- Joins a servo motor's shaft to the sun gear of a planetary stage. 3.8 N·m peak, 3,000 rpm.
- Datum: the motor's mounting face, positive toward the gear.
- Motor shaft: 14 h6 from 4.5 to 24 mm. It must slide out for service.
- Clamp collar: bore 17 mm, from 8 to 16 mm, tightened by one screw through a fixed hole. It must not drift along when slack.
- Bearing: 20 × 32 × 7 mm, from 17.5 to 24.5 mm; it carries this shaft.
- Sun gear: plain shank 9.04 h6, from 24.7 to 30.7 mm, with the teeth directly beyond. It must run true to the bearing and the motor shaft.
- A turning plate with a 19.5 mm hole surrounds it from 28.3 mm on.
- 3,000 a year.

Three diameters must share one axis: motor bore, sun bore and bearing seat. The piece is turned from bar, with those three cut in one chucking.

The sun's shank goes into a 9 H7 bore. The loosest pair still has 0.016 mm of press, which holds about 9 N·m at a friction of 0.1, against 3.8. The tightest puts about 600 MPa of hoop stress and 330 MPa of pressure on the bore of the 16.5 mm nose, together worth about 820 MPa. Tempered 42CrMo4 bar of this size yields from 750, so a thin skin at the bore gives a little; the whole wall would give only at about 450 MPa of pressure. The nose clears the plate by 1.5 mm.

The motor end is a 14 mm bore under a 1.5 mm wall. Two opposite slits, 1 mm wide and 10.8 mm long, let the collar close it, and being opposite they keep the balance. The bore ends 0.5 mm beyond the motor shaft.

The collar is caught between the step to the 20 mm seat and a circlip in a 1.1 mm groove, so its screw stays under the hole. A 22 mm shoulder stops the bearing.

The model, in build123d:

```python
"""Input shaft. The slack collar is caught between its shoulder and a circlip, under the key's hole.

z = 0 is the end toward the motor, 5.7 mm from the motor's mounting face; +Z points toward the gear.
"""

from build123d import *

EDGE = 0.3  # broken edges
SPIGOT_PLAY = 0.03  # off the collar's seat, on the diameter
SEAT_OVER = 0.01  # k5 bearing seats
INPUT_BEARING = (20, 32, 7)  # 6804
COLLAR_CLIP = (16.2, 3.8, 2.3, 1.7, 3.3)  # DIN 471 17
COLLAR_CLIP_SLOT = 1.1
COLLAR_CLIP_EDGE = 1.2
SHAFT_D, SHAFT_L = 14, 24  # 60 mm servo frame: shaft 14 h6, cut short for this reducer
COLLAR_ROOM_END = 16.5
CLAMP_D, CLAMP_SET, SLIT_W = 17, 0.5, 1
INPUT_SHOULDER, INPUT_NOSE_D, SHAFT_END_GAP = (22, 2), 16.5, 0.7
SUN_SHANK = 9
SUN_SHANK_L = 6
COLLAR_W = 8
COLLAR_Z = COLLAR_ROOM_END - CLAMP_SET - COLLAR_W
INPUT_Z = COLLAR_Z - COLLAR_CLIP_SLOT - COLLAR_CLIP_EDGE
INPUT_BEARING_Z = COLLAR_ROOM_END + 1
SUN_Z = SHAFT_L + SHAFT_END_GAP + SUN_SHANK_L


def stepped(start, *steps, bore=False):
    """The (radius, z) corners of a shaft or bore from start through steps (diameter, end, chamfer); the edges that stand out are chamfered."""
    points, way = [], -1 if bore else 1
    for k, (d, end, *given) in enumerate(steps):
        c = given[0] if given else EDGE
        before, after = (min(c, max(way * (d - steps[n][0]) / 4, 0)) if 0 <= n < len(steps) else c for n in (k - 1, k + 1))
        before, after = (x if x >= 0.1 and d else 0 for x in (before, after))
        points += [(d / 2 - way * before, start)] * bool(before) + [(d / 2, start + before), (d / 2, end - after)] + [(d / 2 - way * after, end)] * bool(after)
        start = end
    return points


def half_section(outside, bore=None):
    """What is revolved about Z: the face between two rows of (radius, z), or between one and the axis."""
    bore = bore or [(0, outside[0][1]), (0, outside[-1][1])]
    with BuildSketch(Plane.XZ) as section:
        with BuildLine():
            Polyline(*outside, *bore[::-1], close=True)
        make_face()
    return section.sketch


def band(d0, d1, z0, z1):
    """The half section of a ring or groove."""
    return half_section([(d1 / 2, z0), (d1 / 2, z1)], [(d0 / 2, z0), (d0 / 2, z1)])


INPUT_SEAT_END = INPUT_BEARING_Z + INPUT_BEARING[2] - INPUT_Z
INPUT_L = SUN_Z - INPUT_Z
SLIT_L = COLLAR_ROOM_END - INPUT_Z
INPUT_OUTSIDE = stepped(0, (CLAMP_D - SPIGOT_PLAY, SLIT_L - CLAMP_SET), (INPUT_BEARING[0] + SEAT_OVER, INPUT_SEAT_END), (INPUT_SHOULDER[0], INPUT_SEAT_END + INPUT_SHOULDER[1]), (INPUT_NOSE_D, INPUT_L))
INPUT_INSIDE = stepped(0, (SHAFT_D, INPUT_L - SUN_SHANK_L - 0.2), (SUN_SHANK, INPUT_L, 0.2), bore=True)
COLLAR_GROOVE = (COLLAR_CLIP[0], COLLAR_CLIP_EDGE, COLLAR_CLIP_EDGE + COLLAR_CLIP_SLOT)

with BuildPart() as shaft:
    revolve(half_section(INPUT_OUTSIDE, INPUT_INSIDE), Axis.Z)
    revolve(band(COLLAR_GROOVE[0], CLAMP_D, *COLLAR_GROOVE[1:]), Axis.Z, mode=Mode.SUBTRACT)
    Box(SLIT_W, 2 * CLAMP_D, 2 * SLIT_L, mode=Mode.SUBTRACT)

result = shaft.part
```
